An overload clutch in a toy's gearbox needs its driven wheel, which turns at about 200 rpm and must slip on its shaft at 0.030 N m in both directions. Heights count from the flange that it rests on: the flange carries six ramps, 0.6 mm high with 25-degree slopes and 0.6 mm flat tops, between radii of 4.6 and 7.0 mm, the shaft is 4.9 mm thick, and a spring of 7.4 mm outer diameter presses on the wheel at 3 mm with 6.1 N, or 7.1 N when it has climbed the ramps. An acetal worm with one start, module 0.5 and 5.5 mm pitch diameter passes 11.75 mm from the axis at a height of 1.5 mm; the parts are greased, and 100,000 wheels are made a year.

The distance to the worm leaves a pitch radius of 11.75 − 2.75 = 9 mm, so at module 0.5 there are 36 teeth. At the slip torque a tooth sees 0.030 / 0.009 = 3.3 N, which moulded nylon bears. PA6 also runs better against an acetal worm than acetal would. The teeth are straight, so the wheel leaves its mould without turning.

Six pockets in the lower face fit the ramps. They clear the slopes by 0.03 mm, and their ends are arcs with 0.4 mm of play, so only the slopes pass the torque on: 7.1 N × 5.8 mm × tan(25° + 11°) = 30 N mm, with a friction of 0.2. The spring rubs too as the wheel slips, at a radius of 3.4 mm, and adds 7.1 N × 3.4 mm × 0.2 = 5 N mm. That makes 35 N mm, a sixth more than asked. Grease brings the friction nearer to 0.15, and then it is 27 + 4 = 31 N mm, so the spring can stay but the grease must not be left out. The worm's thread also drags the wheel along its shaft with about 0.9 N, up in one direction and down in the other, which shifts the torque by some 3 N mm either way. So the wheel slips at about 34 N mm when the thread presses it down and at 28 N mm when it lifts it, and misses the 30 N mm asked in both directions. To even them out, ramps and pockets must have slopes of 21 degrees on the side that bears when the wheel is pressed down, and of 28 degrees on the other: 8.0 N × 5.8 mm × tan(21° + 8.5°) = 26 N mm and 6.2 N × 5.8 mm × tan(28° + 8.5°) = 27 N mm, to which the spring adds 4 N mm. The outer arc, at a radius of 7.4 mm, leaves 1 mm under the roots of the teeth. The bore is 5.05 mm, so the wheel can slide up the shaft as it slips.

CAD program (CadQuery, mm):

```python
"""Worm wheel. The flange that it rests on lies at z = 21.35."""

import math
import cadquery as cq

MODULE = 0.5
BACKLASH = 0.08
CRADLE_SEAM = 22.85
WORM_WHEEL_N = 36
WORM_WHEEL_W = 3
SPINDLE_D = 4.6
RAMPS, RAMP_H, RAMP_ANGLE, RAMP_LAND, RAMP_RADII, RAMP_END_PLAY = 6, 0.6, 25, 0.6, (4.6, 7), 0.4


def tan(degrees):
    return math.tan(math.radians(degrees))


def polar(radius, degrees):
    return radius * math.cos(math.radians(degrees)), radius * math.sin(math.radians(degrees))


WORM_WHEEL_Z = CRADLE_SEAM - WORM_WHEEL_W / 2


def toothed(count, z, module=MODULE):
    """The outline at z of an involute gear of 20 degrees with a tooth on +x."""
    pitch = module * count / 2
    base, root, tip = pitch * math.cos(math.radians(20)), pitch - module * 1.25, pitch + module

    def involute(r):
        a = math.acos(min(base / r, 1))
        return math.tan(a) - a

    def half(r):
        return math.degrees((module * math.pi / 2 - BACKLASH) / (2 * pitch) + involute(pitch) - involute(r))

    radii = (base, (base + tip) / 2, tip)
    outline = cq.Workplane("XY", origin=(0, 0, z))
    for k in range(count):
        middle = k * 360 / count
        up = [polar(r, middle - half(r)) for r in radii]
        down = [polar(r, middle + half(r)) for r in radii[::-1]]
        foot = polar(root, middle - half(root))
        outline = outline.lineTo(*foot) if k else outline.moveTo(*foot)
        outline = (
            outline.lineTo(*up[0])
            .threePointArc(up[1], up[2])
            .lineTo(*down[0])
            .threePointArc(down[1], down[2])
            .lineTo(*polar(root, middle + half(root)))
        )
    return outline.close()


def ramp(play=0.0, end_play=0.0):
    """One of the clutch's ramps, or its pocket. Its ends are arcs about the axis, so that only the slopes ever touch."""
    (inner, outer), height = RAMP_RADII, RAMP_H + play
    land = RAMP_LAND / 2 + play
    foot = land + height / tan(RAMP_ANGLE)
    ring = (
        cq.Workplane("XY", origin=(0, 0, WORM_WHEEL_Z - 1))
        .circle(outer + end_play)
        .circle(inner - end_play)
        .extrude(3)
    )
    return (
        cq.Workplane("YZ", origin=(inner - 1.2, 0, WORM_WHEEL_Z))
        .polyline([(-foot, 0), (foot, 0), (land, height), (-land, height)])
        .close()
        .extrude(outer - inner + 2.2)
        .intersect(ring)
    )


wheel = (
    toothed(WORM_WHEEL_N, WORM_WHEEL_Z)
    .extrude(WORM_WHEEL_W)
    .faces(">Z")
    .workplane(origin=(0, 0, 0))
    .hole(SPINDLE_D + 0.45)
    # lead-in of the bore
    .edges(cq.selectors.NearestToPointSelector((0, 0, WORM_WHEEL_Z)))
    .chamfer(0.3)
)

pocket = ramp(0.02, RAMP_END_PLAY)
for k in range(RAMPS):
    wheel = wheel.cut(pocket.rotate((0, 0, 0), (0, 0, 1), k * 360 / RAMPS))

result = wheel
```
